The thumb of a prosthetic hand pivots between two side plates on a hub, and the hub itself swings about an upright axis. This is the plate on the palm side. Datum: swing axis (x) and the hub's lower end (z).
- The hub's flat side, 8.4 mm from its mid-plane, has M2 threads at (0.5, 22.6), (-1, 17.2), (0.4, 8.6), (3.8, 3.8) and (-2, 3.3).
- Thumb pivot at (14, 15): a 3 mm shoulder screw, head 5 mm across and 1.6 mm high. The head must bear 2.2 mm from the hub's side. Load 125 N.
- A steel rod, 1 mm thick with a 2.5 mm eye of 2.3 mm outer radius, turns about (22.3, 13.3) between plate and thumb. It points up and swings from 27 degrees outward to 18 inward. Load 45 N.
- The thumb's side turns 0.2 mm from the hub's plane, its bush 0.1 mm.
- Room: z from -0.2 to 26.7, and within 12.6 mm of the swing axis behind it.
- 100 a year.

Only 0.2 mm separates the thumb's side from the plate's plane, so the rod has to run inside the plate. A pocket 1.2 mm deep takes the 1 mm rod and opens upward as a fan for its swing. A stud left standing in it, 2.42 mm across, is the rod's pivot and needs no extra pin. 45 N on it is 19 MPa.

The plate is 3 mm thick, so 1.8 mm remain behind the pocket, thinning to 0.3 mm where it runs out through the rounded rim. It is milled from 7075 aluminium, the outer face first, then the inner face with pocket and stud.

The pivot hole is reamed to 3 mm through 2.2 mm. Its lead-in takes 0.3 mm of that, and 125 N press on the other 1.9 mm with 22 MPa. A 7 mm seat lets the screw's head in by 0.8 mm. The M2 pan heads sink 1.3 mm into five seats.

The outline runs round the pivot and the stud and back to the hub's rear edge. Its outer rim is rounded by 1.5 mm, and its rear corner, so rounded, stays 11.7 mm from the swing axis.

The part in build123d (millimetres):

```python
"""Bracket front plate. x = 0 is the swing axis and y = 0 the hub's mid-plane, with the palm side toward -y; the hub's lower end is at z = 11."""

import math
from collections import namedtuple
from build123d import *

AXLE_D = 3
BRACKET_Z, BRACKET_HALF, BRACKET_REAR = (11, 37.5), 8.4, -4.5
PLATE_T, PLATE_ROUND, PLATE_POCKET, PLATE_SEAT = 3, 1.5, 1.2, 10.1
PIVOT_SEAT = 10.6
THUMB_SHOULDER = 20
BRACKET_SCREWS = {-1: [(0.5, 33.6), (-1, 28.2), (0.4, 19.6), (3.8, 14.8), (-2, 14.3)], 1: [(0.5, 34.4), (0, 26), (0.4, 15)]}
THUMB_PIVOT = (14, 26)
THUMB_ANCHOR_R = 8.5
THUMB_ANCHOR_ANGLE = -11.5
THUMB_STUD_D = 2.42
X, Y, Z = Vector(1, 0, 0), Vector(0, 1, 0), Vector(0, 0, 1)
PITCH = {1.6: 0.35, 2: 0.4, 2.5: 0.45, 3: 0.5, 4: 0.7}


def polar(r, angle, about=(0, 0)):
    return about[0] + r * math.cos(math.radians(angle)), about[1] + r * math.sin(math.radians(angle))


def disc(x, y, r):
    return Face(Wire.make_circle(r)).moved(Pos(x, y))


def belt(wheels):
    """The face inside a belt laid counter-clockwise round wheels (x, y, r); a negative r presses it in, no r is a corner."""
    wheels = [(Vector(w[0], w[1]), w[2] if len(w) > 2 else 0) for w in wheels]
    runs = []
    for (a, ra), (b, rb) in zip(wheels, wheels[1:] + wheels[:1]):
        way = (b - a).normalized().rotate(Axis.Z, -math.degrees(math.asin(max(-1, min(1, (rb - ra) / (b - a).length)))))
        runs.append((a + way.cross(Z) * ra, b + way.cross(Z) * rb, way))
    edges = []
    for (start, end, way), following in zip(runs, runs[1:] + runs[:1]):
        if (end - start).length > 1e-5:
            edges.append(Edge.make_line(start, end))
        if (following[0] - end).length > 1e-5:
            edges.append(Edge.make_tangent_arc(end, way, following[0]))
    return Face(Wire(edges))


def outline(corners):
    """The face inside corners (x, y) or (x, y, radius)."""
    points = [Vector(c[0], c[1]) for c in corners]
    if sum(a.cross(b).Z for a, b in zip(points, points[1:] + points[:1])) < 0:
        return outline(corners[::-1])
    wheels = []
    for k, corner in enumerate(corners):
        r = corner[2] if len(corner) > 2 else 0
        u, v = (points[k - 1] - points[k]).normalized(), (points[(k + 1) % len(points)] - points[k]).normalized()
        centre = points[k] + (u + v) * (r / u.cross(v).length) if r else points[k]
        wheels.append((centre.X, centre.Y, math.copysign(r, v.cross(u).Z)))
    return belt(wheels)


SIDES = {"x": (Plane.YZ, X), "y": (Plane.XZ, Y), "z": (Plane.XY, Z)}


def slab(sketch, axis, start, end, mode=Mode.ADD):
    """Extrudes a sketch along an axis: on x it is (y, z), on y (x, z), on z (x, y)."""
    plane, way = SIDES[axis]
    return extrude([Pos(way * start) * (plane * f) for f in sketch.faces()], amount=end - start, dir=way, mode=mode)


def pocket(sketch, axis, start, end):
    slab(sketch, axis, start, end, Mode.SUBTRACT)


def round_off(part, axis, level, r):
    """Rounds the rim of the face that lies at a level along an axis."""
    way = SIDES[axis][1]
    faces = [f for f in part.faces().filter_by(GeomType.PLANE) if abs(f.normal_at().dot(way)) > 0.999 and abs(f.center().dot(way) - level) < 1e-4]
    fillet([e for f in faces for e in f.outer_wire().edges()], r)


Bore = namedtuple("Bore", "kind d at way depth through pitch", defaults=(False, None))
LEAD_IN, DRILL_POINT, TAP_RUN_OUT = 0.3, 140, 2.5


def bore_profile(h):
    r, point = h.d / 2, math.tan(math.radians(90 - DRILL_POINT / 2))
    if h.kind == "sink":
        return [(r, 0), (0, r)]
    mouth = [(r + LEAD_IN, 0), (r, LEAD_IN)] if h.kind == "ream" else [(r, 0)]
    if h.through or h.kind == "seat":
        return [*mouth, (r, h.depth), (0, h.depth)]
    if h.kind == "tap":
        pitch = h.pitch or PITCH[h.d]
        core, end = r - pitch / 2, h.depth + TAP_RUN_OUT * pitch
        return [*mouth, (r, h.depth), (core, h.depth), (core, end), (0, end + core * point)]
    return [*mouth, (r, h.depth), (0, h.depth + r * point)]


def bore(holes):
    for h in holes:
        place = Plane(origin=h.at, z_dir=h.way)
        revolve(place * (Plane.XZ * outline([(0, 0), *bore_profile(h)])), Axis(h.at, h.way), mode=Mode.SUBTRACT)


def at_depth(p, y):
    return p[0], y, p[1]


THUMB_ANCHOR = polar(THUMB_ANCHOR_R, THUMB_ANCHOR_ANGLE, THUMB_PIVOT)
PLATE_FACE = BRACKET_HALF + PLATE_T


def plate_holes(pivot, screws, side):
    """The front plate (side -1) takes the pivot screw's head, the back plate its thread."""
    inward = Y * -side
    holes = [Bore(kind, d, at_depth(p, side * y), inward, depth, True) for p in screws for kind, d, y, depth in (("seat", 4.2, PLATE_FACE, PLATE_FACE - PLATE_SEAT), ("drill", 2.2, PLATE_SEAT, PLATE_SEAT - BRACKET_HALF))]
    if side < 0:
        return holes + [Bore("seat", 7, at_depth(pivot, -PLATE_FACE), Y, PLATE_FACE - PIVOT_SEAT), Bore("ream", AXLE_D, at_depth(pivot, -PIVOT_SEAT), Y, PIVOT_SEAT - BRACKET_HALF, True)]
    return holes + [Bore("seat", AXLE_D, at_depth(pivot, BRACKET_HALF), Y, THUMB_SHOULDER - PIVOT_SEAT - BRACKET_HALF), Bore("tap", 2, at_depth(pivot, BRACKET_HALF), Y, PLATE_T, True)]


def side_plate(face, room, pin, holes, side):
    """The thumb's rod lies in a pocket of the inner face, on a stud."""
    with BuildPart() as plate:
        slab(face, "y", side * BRACKET_HALF, side * PLATE_FACE)
        round_off(plate, "y", side * PLATE_FACE, PLATE_ROUND)
        pocket(room - disc(*pin, THUMB_STUD_D / 2), "y", side * BRACKET_HALF, side * (BRACKET_HALF + PLATE_POCKET))
        bore(holes)
    return plate.part


side = -1

(x, z), (low, high), rear = THUMB_PIVOT, BRACKET_Z, BRACKET_REAR + 0.5
face = belt([(rear + 2, low + 2, 2), (x - 3, low + 6, 6), (x + 1, z - 1, 9.5), (x + 1, high - 8.5, 8.5), (rear + 2, high - 2, 2)])
room = belt([(*THUMB_ANCHOR, 3.6), (x + 25, z + 20, 1), (x - 3, z + 20, 1)])

result = side_plate(face, room, THUMB_ANCHOR, plate_holes(THUMB_PIVOT, BRACKET_SCREWS[side], side), side)
```
